The lower instrument floor of a lander spans between two upright side frames. Datum: the lander's centre; x across, y rearward; mm.

- The frames' inner faces are 302 apart. M6 × 35 screws come through them at y −190, 22 and 240, and reach 13 past the face at the floor's mid-thickness.
- Four instrument cases stand on it, held by M5 screws from below. Three have screws at ±50 and ±90 about (−70, −95), (70, −95) and (−70, 175). One has them at ±50 and ±45 about (70, 220).
- At worst it carries the whole payload of 113 kg.
- Cables must be able to pass through almost anywhere, and the structure should be light and open to view.

One is needed a year.

All the case screws fall on a grid: x at 20 and 120 on either side, y in steps of 90 from −185 to 265. I put the crossings of a lattice there, so every screw lands where webs meet.

The floor is one 6061-T6 plate, 12 mm thick, routed in a flat set-up. It measures 302 × 500 mm, with two rows of five cross-braced bays and webs 6 mm wide. The windows have 8 mm corner radii and leave ways for cables.

With 1,109 N spread over the 302 mm span, the moment is 1,109 × 302 / 8 = 42 N m. Along the middle only the cross webs and end rims carry it, 80 mm of width in all: 42,000 / (80 × 12² / 6) = 22 MPa. That is low for 6061-T6, so the thickness is set by the edges, where a 6 mm thread needs metal above and below. Three M6 threads in each side edge, 16 deep, take the frames' screws.

The part in CadQuery (millimetres):

```python
"""Deck."""

import cadquery as cq

CLEAR = {4: 4.5, 5: 5.5, 6: 6.6, 8: 9, 10: 10.5}
TAP_DRILL = {4: 3.3, 5: 4.2, 6: 5, 8: 6.8, 10: 8.5}
PITCH = {4: 0.7, 5: 0.8, 6: 1, 8: 1.25, 10: 1.5}
DRILL_POINT = 0.3  # a 118 degree point, over the diameter
CELL_R = 8
RIB_X = 162
RIB_HALF = 11
EDGE_THREAD = 14
PLATE_WIDE, PLATE_THICK, PLATE_RIM, PLATE_WEB = 2 * (RIB_X - RIB_HALF), 12, 25, 6
PLATE_BAY, BAY_X = (100, 90), 70  # two rows of cross-braced bays; the instruments are screwed down at their corners
DECK = dict(y=40, bays=5, bolts=(-190, 22, 240))
INSTRUMENT, TALL_INSTRUMENT, INSTRUMENT_FOOT = (120, 200, 80), (120, 110, 210), 10
BOXES = {
    "Instrument": [(INSTRUMENT, *at) for at in ((-1, -1.5), (1, -1.5), (-1, 1.5))],
    "Tall instrument": [(TALL_INSTRUMENT, 1, 2)],
}


def turned(*points):
    """A solid of revolution about z through (radius, z) points."""
    return cq.Workplane("XZ").polyline(points).close().revolve(360, (0, 0), (0, 1))


def tapped(size, deep, spare=3):
    """A blind thread down from z = 0, with the tap drill's hole beneath it."""
    r, floor = TAP_DRILL[size] / 2, deep + spare * PITCH[size]
    return turned((0, 2), (size / 2, 2), (size / 2, -deep), (r, -deep), (r, -floor), (0, -floor - 2 * r * DRILL_POINT))


def instrument_feet(size, x=0, y=0):
    return [(x + a * (size[0] / 2 - INSTRUMENT_FOOT), y + b * (size[1] / 2 - INSTRUMENT_FOOT)) for a in (-1, 1) for b in (-1, 1)]


DECK_FEET = [
    foot
    for boxes in BOXES.values()
    for size, row, bays in boxes
    for foot in instrument_feet(size, row * BAY_X, DECK["y"] + bays * PLATE_BAY[1])
]


def plate_threads(bolts):
    return [cq.Plane((side * PLATE_WIDE / 2, y, 0), (0, 1, 0), (side, 0, 0)) for side in (-1, 1) for y in bolts]


def bay_windows():
    """The windows across a floor in one bay, as the corners of the webs' centre lines: four triangles in each row, and a slot between the rows."""
    ways = ((-1, -1), (1, -1), (1, 1), (-1, 1))
    slot = [(a * (BAY_X - PLATE_BAY[0] / 2), b * PLATE_BAY[1] / 2) for a, b in ways]
    rows = {x: [(x + a * PLATE_BAY[0] / 2, b * PLATE_BAY[1] / 2) for a, b in ways] for x in (-BAY_X, BAY_X)}
    return [slot, *([(x, 0), corners[k - 1], corners[k]] for x, corners in rows.items() for k in range(4))]


def plate_long(bays):
    return bays * PLATE_BAY[1] + 2 * PLATE_RIM


def carrier_plate(feet, y, bays, bolts):
    """An open lattice, tapped in its edges for the ribs; z = 0 is its middle."""
    windows = cq.Workplane("XY")
    for corners in bay_windows():
        window = (
            cq.Workplane("XY")
            .polyline(corners)
            .close()
            .offset2D(-PLATE_WEB / 2, "intersection")
            .extrude(PLATE_THICK / 2, both=True)
            .edges("|Z")
            .fillet(CELL_R)
        )
        windows = windows.add(window.val())

    plate = (
        cq.Workplane("XY")
        .box(PLATE_WIDE, plate_long(bays), PLATE_THICK)
        .edges("|Z")
        .fillet(CELL_R)
        .translate((0, y, 0))
    )
    for bay in range(bays):
        plate = plate.cut(windows.translate((0, y + (bay - (bays - 1) / 2) * PLATE_BAY[1], 0)))

    holes = cq.Workplane("XY").pushPoints(feet).circle(CLEAR[5] / 2).extrude(PLATE_THICK, both=True)
    plate = plate.cut(holes)

    thread = tapped(6, EDGE_THREAD + 2, 2).val()
    for face in plate_threads(bolts):
        plate = plate.cut(cq.Workplane(obj=thread.moved(face.location)))
    return plate


result = carrier_plate(DECK_FEET, **DECK)
```
